- Closes the top of a cytometer's sample bay and hides the tubing over it.
- Frame: x rearward, y left, z up from the bench, in mm.
- Above: a steel deck, underside at z = 261.5, with screw holes at (-150, -125), (-42, -225), (-46, -113). Its edge runs along x = -193 and y = -268 with an arc of 154.
- A sample tube of up to 17 mm rises through a 19 mm hole in it to z = 262 on the axis (-123, -198). It may lean and must find its way in.
- A column, 55 deep and 59 wide at its head, ends at z = 241. It stands on the bay's diagonal, 36 to 91 behind the tube's axis.
- Two M6 tube unions at (-80, -229) and (-68, -220), with nuts on top.
- A clear guard is bonded round the front. Its inside runs along x = -198.2 and y = -273.2 with an arc of 159, up to z = 271.
- Bay walls at x = -11.5 and y = -86.5, with a corner of radius 45 between them.
- Drips and wiping from below. 500 a year.

Seen from below this is a smooth cup; from above it is a hollow for tubing. Moulded PC-ABS with a 3 mm wall gives both in one piece.

The underside lies at z = 238, which leaves 20.5 mm under the deck for unions and lines. Three bosses rise to the deck and take thread-forming screws from above, so the bay shows none.

Around the tube's axis a funnel narrows from 30 to 18 mm over 9 mm. It catches a leaning tube, and its throat leaves a 17 mm tube 0.5 mm all round. The deck's hole, 14.5 mm higher, leaves only 1 mm. With a throat of 20 mm a leaning tube would stand 1.8 mm off its axis at the deck and catch its rim there; with 18 mm it stands at most 0.5 mm off its axis in the throat and 0.6 mm at the deck.

The column's head stands in a matching opening with 0.3 mm of play. The unions have 6.3 mm holes.

At the front the cup steps out to a rim, z 258.5 to 271, whose face stands 0.1 mm inside the guard for the adhesive. The lower edge is rounded to 10 mm, which makes it easy to wipe.

The model, in build123d:

```python
"""Bay ceiling."""

import math
from functools import cache
from build123d import *

WIDTH = 580
DEPTH = 430
FRONT = -DEPTH / 2
REAR = DEPTH / 2
RIGHT = -WIDTH / 2
WALL, THIN_WALL = 3, 2.5
DRAFT = math.tan(math.radians(0.6))  # draft of the guard's and the column's faces
STEEP = math.tan(math.radians(1.5))  # draft of low walls, ribs and bosses
BROW_RADIUS = 165
BROW_SETBACK = 11
SEAM, GLUE_GAP = 0.5, 0.1
BAY_X = -11.5
BAY_RADIUS = 45
CEILING_Z, VALANCE_SETBACK, VALANCE_RADIUS = 238, 25, 10
GUARD_TOP = 271
GUARD_SETBACK = 3.3
BOSS_D, PILOT_D = 7.5, 2.7  # for 3.5 mm thread-forming screws
SHELF_Z = 261.5
PROBE_IN = 92
TUBE_WAY = 18  # keeps a leaning tube's rim clear of the deck's 19 mm hole
FUNNEL_D = 30
FUNNEL_HIGH = 9
COLUMN = [(37, -16, 8), (56, -29, 8), (90, -20, 5), (90, 20, 5), (56, 29, 8), (37, 16, 8)]
SAMPLER_PORTS = [(-80, -229), (-68, -220)]
CEILING_BOSSES = [(-150, -125), (-42, -225), (-46, -113)]
UP = (0, 0, 1)
DOWN = (0, 0, -1)
CUT, KEEP = Mode.SUBTRACT, Mode.INTERSECT
FAR = 400  # beyond every cover


def across(corner):
    """The twin of a plan point on the other side of the bay's diagonal."""
    return (corner[1] - RIGHT + FRONT, corner[0] - FRONT + RIGHT, *corner[2:])


def rectangle(x, y, radius=0):
    return [(x[0], y[0], radius), (x[1], y[0], radius), (x[1], y[1], radius), (x[0], y[1], radius)]


def level(points, z):
    return [(x, y, z) for x, y in points]


def inset(corners, by):
    """Anticlockwise corners (x, y, radius) moved inward; the arcs keep their centres."""
    moved = []
    for before, corner, after in zip(corners[-1:] + corners, corners, corners[1:] + corners[:1]):
        way_in = (Vector(corner[:2]) - Vector(before[:2])).normalized()
        way_out = (Vector(after[:2]) - Vector(corner[:2])).normalized()
        shift = Vector(UP).cross(way_in + way_out) * (by / (1 + way_in.dot(way_out)))
        radius = corner[2] if len(corner) > 2 else 0
        moved.append((corner[0] + shift.X, corner[1] + shift.Y, radius and radius - by * math.copysign(1, way_in.cross(way_out).Z)))
    return moved


def outline(corners, plane=Plane.XY):
    """A sketch through corners (x, y) or (x, y, radius)."""
    with BuildSketch(plane) as sketch:
        Polygon(*[c[:2] for c in corners], align=None)
        for x, y, radius in (c for c in corners if len(c) > 2 and c[2]):
            fillet(sketch.vertices().sort_by_distance((x, y))[0], radius)
    return sketch.sketch


def prism(corners, heights, mode=Mode.ADD, plane=Plane.XY):
    extrude(outline(corners, plane.offset(heights[0])), heights[1] - heights[0], dir=plane.z_dir, mode=mode)


def taper(corners, start, end, mode=Mode.ADD, plane=Plane.XY):
    """A drafted extrusion between two stations (height, inset)."""
    with BuildPart() as drafted:
        prism(inset(corners, start[1]), (0, end[0] - start[0]))
        sides = [face for face in drafted.faces() if abs(face.normal_at().Z) < 0.5]
        draft(sides, Plane.XY, math.degrees(math.atan2(end[1] - start[1], end[0] - start[0])))
    add(plane.offset(start[0]).location * drafted.part, mode=mode)


def aim(points, way):
    return [Location(Plane(point, z_dir=way)) for point in points]


def rods(points, way, d, length, mode=Mode.ADD, end_d=None):
    """Cylinders, or cones that end at end_d, from each point along way."""
    with Locations(*aim(points, way)):
        if end_d is None:
            Cylinder(d / 2, length, align=(Align.CENTER, Align.CENTER, Align.MIN), mode=mode)
        else:
            Cone(d / 2, end_d / 2, length, align=(Align.CENTER, Align.CENTER, Align.MIN), mode=mode)


def holes(points, way, d, depth, end_d=None):
    rods(points, way, d, depth, CUT, end_d)


def bosses(points, way, length, d=BOSS_D):
    rods(points, way, d, length, end_d=d + 2 * STEEP * length)


BROW_Y = RIGHT + BROW_SETBACK
BROW_CORNER = (FRONT + BROW_SETBACK, BROW_Y, BROW_RADIUS)
BROW_PLAN = [BROW_CORNER, (REAR, BROW_Y), (REAR, across((REAR, 0))[1]), across((REAR, BROW_Y))]
BAY_Y = across((BAY_X, 0))[1]
PROBE = (FRONT + PROBE_IN, RIGHT + PROBE_IN)
BAY = Pos(*PROBE) * Rot(0, 0, 45)


def guard_station(z, by=0):
    return (z, GUARD_SETBACK + by + (GUARD_TOP - z) * DRAFT)


@cache
def ceiling_body(wall=0):
    """The valance, under a brim that carries the guard."""
    corner = BROW_Y + VALANCE_SETBACK
    cup = [(across((0, corner))[0], corner, BROW_RADIUS - VALANCE_SETBACK),
           (BAY_X, corner, 14), (BAY_X, BAY_Y, BAY_RADIUS), across((BAY_X, corner, 14))]
    brim = SHELF_Z - WALL + wall
    with BuildPart() as rim:
        taper(BROW_PLAN, guard_station(brim, THIN_WALL + GLUE_GAP + wall), guard_station(GUARD_TOP, THIN_WALL + GLUE_GAP + wall))
        edge = BAY_X - SEAM + 2 * wall
        taper(rectangle((-FAR, edge), (-FAR, across((edge, 0))[1]), BAY_RADIUS), (brim, 0.3), (GUARD_TOP, 0), mode=KEEP)
    with BuildPart() as body:
        taper(cup, (CEILING_Z + wall, 1.3 + wall), (brim, 0.8 + wall))
        fillet(body.edges().group_by(Axis.Z)[0], VALANCE_RADIUS - wall)
        add(rim.part)
        holes(level([PROBE], CEILING_Z), UP, FUNNEL_D + 2 * wall, FUNNEL_HIGH, TUBE_WAY + 2 * wall)  # centres a leaning tube
    return body.part


def column_station(z, by=0):
    return (z, by + (140 - z) * DRAFT)


floor = CEILING_Z + WALL
with BuildPart() as ceiling:
    add(ceiling_body())
    add(ceiling_body(WALL), mode=CUT)
    bosses(level(CEILING_BOSSES, SHELF_Z), DOWN, SHELF_Z - floor)
    holes(level(CEILING_BOSSES, SHELF_Z), DOWN, PILOT_D + 0.1, SHELF_Z - floor - 1, PILOT_D - 0.3)
    prism(inset(COLUMN, column_station(floor, -0.3)[1]), (CEILING_Z, floor), CUT, Plane(BAY))
    holes(level(SAMPLER_PORTS, CEILING_Z), UP, 6.3, WALL)

result = ceiling.part
```
